A battery cell must not rattle in a fan's handle. This piece sits between the cell and the wall behind it, and presses the cell forward into two fixed ribs.

The cell is a cylinder, 14.5 mm in diameter and 52 mm long, and weighs 20 g. Halfway along, the wall is 3.3 mm from the cell's surface. It is nearly flat there. Along the cell there is 36.7 mm free between two ribs; across it, 15.7 mm between two screw bosses. The piece goes in first and must stay put while the cell is laid on it.

It should also take up the spread in cell diameter. Yearly need: 200,000.

The gap is 3.3 mm and cells vary, so a springy piece suits better than a rigid one. I use closed-cell EVA foam, 5 mm thick. The cell squeezes it by a third, which keeps it pressing on a slightly thin cell as well.

The pad is 10 mm wide and 28 mm long. That supports the middle half of the cell and leaves a few millimetres to the ribs and bosses, so it can be placed by hand without care.

It is cut from self-adhesive strip on a steel-rule die, and its back holds it to the wall while the cell goes in. The outline is plain, with corners of 1 mm radius, which a bent steel rule can follow.

The model, in OpenSCAD:

```openscad
// Foam pad.

$fn = 96;

PAD_W = 10;
PAD_L = 28;
PAD_T = 5;
PAD_R = 1;

linear_extrude(height = PAD_T)
    offset(r = PAD_R)
        square([PAD_W - 2 * PAD_R, PAD_L - 2 * PAD_R], center = true);
```
